- First quarter of a one-metre folding wooden rule; 20,000 a year, used with damp hands on site.
- Datum: x = 0 at the zero end; y and z from the middle of the section, which is flush with its neighbours at 17.5 (y) x 4.8 mm (z).
- End cap: 0.5 mm channel, outer face at x = 0, flanges to x = 7, inside corners R0.6. Two 1.5 mm rivets at x = 3.7, y = ±5.5.
- Hinge axis along y at x = 249.88, z = 2.5; barrel R2.75. Two 0.8 mm plates at y = ±3.9, as deep as the leg, reach back to x = 232.88.
- Two 1.6 mm pins, 15 long, enter from y = -8.75 at x = 242.88 and 236.38, z = 0.
- The next leg butts at x = 249.9 when straight, under 1 N m.
- Millimetres on +z, inch eighths on -z, both read at y = -8.75.

Maple with its grain along x keeps the length steady. The leg is sawn from planed strip, routed, slotted, engraved and varnished.

The wood starts at x = 0.5, because the cap's back counts in the length. A 3.8 mm tongue fills the cap. Its 0.4 mm chamfers leave less than 0.04 mm of overlap at the R0.6 corners, which the wood takes up.

At the hinge, an R3 hollow leaves 0.25 mm round the barrel. Below it 1.9 mm of end face remains as the stop: 1 N m at a lever of about 4 mm is 250 N, or about 11 MPa on the 22 mm² where the two slotted ends meet. Dry maple bears some 50 MPa along the grain.

The slots are 0.85 mm wide and end 0.28 mm behind the plates, so the leg ends butt first. Vee mouths lead the plates in. The pin holes are 1.5 mm, so the 1.6 mm pins drive tight, and 15.2 deep, so they don't bottom.

Lines are 60° grooves from the reading edge, 0.35 mm deep for inches and 0.25 for millimetres. None is cut under the cap, and no millimetre line over the hollow.

The model, in FreeCAD:

```python
"""First leg."""

import math

import FreeCAD as App
import Part
from FreeCAD import Vector

LEG = 250
WIDTH = 17.5
THICK = 4.8
EDGE_BREAK = 0.3
FOLD_GAP = 0.2  # between the metric faces of this leg and the next when folded
OUTER = LEG - 0.1
# zero, side, length: the reading at x = 0, and the sign of y at the outer edge
FIRST = (0, -1, OUTER)
GAUGE = 3.8  # the long line on which the eighths end
# face, pitch, divisions, lines, depth, gauge_depth
INCHES = (-1, 25.4 / 8, 36 * 8, {1: GAUGE, 2: 5, 4: 8, 8: WIDTH}, 0.35, 0.25)
METRIC = (1, 1, 4 * LEG, {1: 3.5, 5: 5, 10: WIDTH}, 0.25, None)  # lengths of the short lines
LINE_MARGIN = 0.5  # no line lies nearer than this to a seam
STOP_PROUD = 0.02  # a leg ends so far past the axis, which takes up the pivot's play when the knuckle is straight
BARREL_SEAT = 3
AXIS_Z = (THICK + FOLD_GAP) / 2
PLATE = 17
PLATE_T = 0.8
SLOT, SLOT_WIDTH = PLATE + 0.3, PLATE_T + 0.05  # with room for the varnish
MOUTH = 1.2  # a 60 degree vee, so deep to its point, leads each plate into its slot
WASHER = 3.1
OUTER_SLOTS = (-WASHER - PLATE_T, WASHER + PLATE_T)
PIN_D, PIN_PLACES = 1.5, (7, 13.5)  # the cross pins' holes, from the knuckle's axis
PIN_HOLE_DEPTH = 15.2
TIP = 7
TIP_T = 0.5
TONGUE_CHAMFER = 0.4
TIP_RIVETS = [(3.7, y) for y in (-5.5, 5.5)]
RIVET_HOLE = 1.5  # the rivet swells to fill its holes


def knuckle_x(length):
    return length - STOP_PROUD


def scale_ends(length):
    """Each scale, and where its face ends at the knuckle."""
    return [(INCHES, length), (METRIC, length - BARREL_SEAT)]


def ticks(scale, leg, start, end):
    """(x, length) of each line of a scale between two seams of a leg."""
    zero, side, _ = leg
    _, pitch, divisions, sizes, _, _ = scale
    lines = [(side * (zero - k * pitch), max(size for n, size in sizes.items() if k % n == 0))
             for k in range(divisions + 1)]
    return sorted(line for line in lines if start + LINE_MARGIN < line[0] < end - LINE_MARGIN)


def gauge_start(zero, start):
    """The gauge line goes no further than the 36 inch line."""
    _, pitch, divisions, _, _, _ = INCHES
    return max(start, zero - divisions * pitch)


def vee(origin, inward, depth, run):
    """A 60 degree vee along run, its point at depth below a face through origin."""
    across = run.cross(inward).normalize() * (depth * math.sqrt(3) / 2)
    back = origin - inward * (depth / 2)
    point = origin + inward * depth
    outline = Part.makePolygon([point, back + across, back - across, point])
    return Part.Face(outline).extrude(run)


def grooves(scale, leg, start, end, thickness):
    """What the engraver takes from one face of a leg."""
    zero, side, _ = leg
    face, _, _, _, depth, gauge_depth = scale
    z, lines = face * thickness / 2, ticks(scale, leg, start, end)
    inward = Vector(0, 0, -face)  # each vee points into the face
    cut = [
        vee(Vector(x, side * WIDTH / 2, z), inward, depth, Vector(0, -side * size, 0))
        for x, size in lines
    ]
    if gauge_depth:
        gauge = Vector(end, side * (WIDTH / 2 - GAUGE), z)
        cut.append(vee(gauge, inward, gauge_depth, Vector(gauge_start(zero, start) - end, 0, 0)))
    return cut


def slat(leg, recess, recess_depth, slots):
    """A leg, recessed on both faces at x = 0 and cut for a knuckle at the other end."""
    _, side, length = leg
    blank = Part.makeBox(length, WIDTH, THICK, Vector(0, -WIDTH / 2, -THICK / 2))
    long_edges = [e for e in blank.Edges if e.BoundBox.XLength > length / 2]
    blank = blank.makeChamfer(EDGE_BREAK, long_edges)
    recesses = [
        Part.makeBox(recess, WIDTH, recess_depth, Vector(0, -WIDTH / 2, z))
        for z in (-THICK / 2, THICK / 2 - recess_depth)
    ]
    barrel = Part.makeCylinder(
        BARREL_SEAT, WIDTH, Vector(knuckle_x(length), -WIDTH / 2, AXIS_Z), Vector(0, 1, 0)
    )
    plate_slots = [
        Part.makeBox(SLOT, SLOT_WIDTH, THICK, Vector(length - SLOT, y - SLOT_WIDTH / 2, -THICK / 2))
        for y in slots
    ]
    mouths = [
        vee(Vector(length, y, -THICK / 2), Vector(-1, 0, 0), MOUTH, Vector(0, 0, THICK))
        for y in slots
    ]
    pin_holes = [
        Part.makeCylinder(
            PIN_D / 2,
            PIN_HOLE_DEPTH,
            Vector(knuckle_x(length) - x, side * WIDTH / 2, 0),
            Vector(0, -side, 0),
        )
        for x in PIN_PLACES
    ]
    return blank.cut(recesses).cut(barrel).cut(plate_slots).cut(mouths).cut(pin_holes)


rivet_holes = [
    Part.makeCylinder(RIVET_HOLE / 2, 2 * THICK, Vector(x, y, -THICK))
    for x, y in TIP_RIVETS
]

part = slat(FIRST, TIP, TIP_T, OUTER_SLOTS)
# the tip's brass counts in the length
part = part.cut(Part.makeBox(2 * TIP_T, 2 * WIDTH, 2 * THICK, Vector(-TIP_T, -WIDTH, -THICK)))
tongue_edges = [
    e for e in part.Edges
    if e.BoundBox.XMax < TIP_T + 0.01 and e.BoundBox.YLength > WIDTH / 2
]
part = part.makeChamfer(TONGUE_CHAMFER, tongue_edges)
part = part.cut(rivet_holes)
for scale, end in scale_ends(OUTER):
    part = part.cut(grooves(scale, FIRST, TIP, end, THICK))

result = part.removeSplitter()
Part.show(result)
```
